Service hatches in a robot's 3 mm ABS covers are held by M4 screws, and each screw needs something behind the opening to hold it. The screw's axis lies 10.8 mm inside the opening's edge. The piece is fixed to the inner face of the surrounding wall, which is round with radii from 151 to 250 mm, and must not show outside. It carries only its share of a hatch of under 0.2 kg and the pull of the screw, which dealers will undo many times. With ten in each robot, 3,000 a year are needed.

A thread in ABS would wear out under repeated service, so the screw goes into a steel nut pressed into a steel lug. That needs a 5.4 mm hole in 2 mm sheet.

The lug is a flat 16 × 35 mm plate with rounded corners. Its hole sits 10 mm from one end, which leaves the other end 25 mm long. Of that, 10.8 mm bridges to the opening's edge and 14.2 mm laps the wall, a bond of about 225 mm².

Keeping it 16 mm narrow lets it stay flat. On the tightest wall the curve falls away by only 8² / (2 × 151) = 0.2 mm over half the width, which adhesive fills, so one shape suits every place and no bending is needed. Laser cutting nests 3,000 of them in offcuts; they are tumbled and zinc plated.

The part in CadQuery (millimetres):

```python
"""Hatch lug."""

import cadquery as cq

HATCH_INSET = 10
SHEET = 2
CLINCH = {3: (4.2, 6.3, 1.5), 4: (5.4, 7.9, 2), 5: (6.4, 8.7, 2)}  # self-clinching nuts: hole, outside, height
M4_NUT = CLINCH[4][0]
LUG = (16, 35)


def make_hatch_lug():
    return (
        cq.Workplane("XY")
        .rect(*LUG)
        .extrude(SHEET)
        .edges("|Z")
        .fillet(3)
        .cut(cq.Workplane("XY").center(0, HATCH_INSET - LUG[1] / 2).circle(M4_NUT / 2).extrude(SHEET))
    )


result = make_hatch_lug()
```
